- Job: holds a satellite antenna clear of the battery on a crop-spraying drone.
- Datum: the centre line of a side beam's flat top, 30 mm wide, midway between two M4 threads 24 mm apart along the beam.
- Antenna: 52 mm across, 45 g, with a flat base 62 mm above the datum and its centre 45 mm outboard. Its two M4 threads open downward, 55 mm outboard and 24 mm apart along the beam.
- The battery's side rises 20 mm inboard of the datum and must stay free to lift out.
- Both pairs of screws must be reachable with a straight key.
- Load: flight vibration, and a careless 50 N pull upward on the antenna.
- Rain, crop chemicals and sun.
- 60,000 a year.

The antenna sits up and outboard of its screws, and nothing changes along the beam. One profile cut to length therefore does the whole job, so I extrude it in 6063-T6 and drill four 4.5 mm holes.

The section is a leaning Z, 44 mm long. A 4 mm foot lies on the beam within its 30 mm width, a web about 6 mm thick leans outward, and a 4 mm shelf carries the antenna. The lean leaves the space above the foot screws open, and the space below the antenna screws as well, so a straight key reaches both.

The 50 N upward pull, taken at the antenna's outer edge, bends the foot most at its screw line: 50 x 71 = 3,550 N mm. With the two holes taken out, that section is 35 by 4 mm, so the stress is 3,550 / 93 = 38 MPa, low for this alloy. The corners are rounded, which suits the die and the hands that load the drone.

CAD program (CadQuery, mm):

```python
"""Antenna mast."""

import cadquery as cq

FRONT, REAR = -1, 1
ENDS = (FRONT, REAR)
MAST_LENGTH = 44
MAST_OUT = 45
MAST_H = 62

MAST_HOLES = [(x, e * 12) for x in (0, MAST_OUT + 10) for e in ENDS]

# A polygon; a third number rounds that corner.
top = MAST_H
MAST_SECTION = [
    (-10, 0, 1),
    (14, 0, 2),
    (MAST_OUT - 2, top - 4, 3),
    (MAST_OUT + 20, top - 4, 1),
    (MAST_OUT + 20, top, 1),
    (MAST_OUT - 7, top, 4),
    (9, 4, 3),
    (-10, 4, 1),
]


def make_antenna_mast():
    mast = (
        cq.Workplane("XZ")
        .polyline([(x, z) for x, z, _ in MAST_SECTION])
        .close()
        .extrude(MAST_LENGTH / 2, both=True)
    )
    for x, z, radius in MAST_SECTION:
        mast = mast.edges(cq.selectors.NearestToPointSelector((x, 0, z))).fillet(radius)

    holes = cq.Workplane("XY").pushPoints(MAST_HOLES).circle(4.5 / 2).extrude(MAST_H)
    return mast.cut(holes)


result = make_antenna_mast()
```
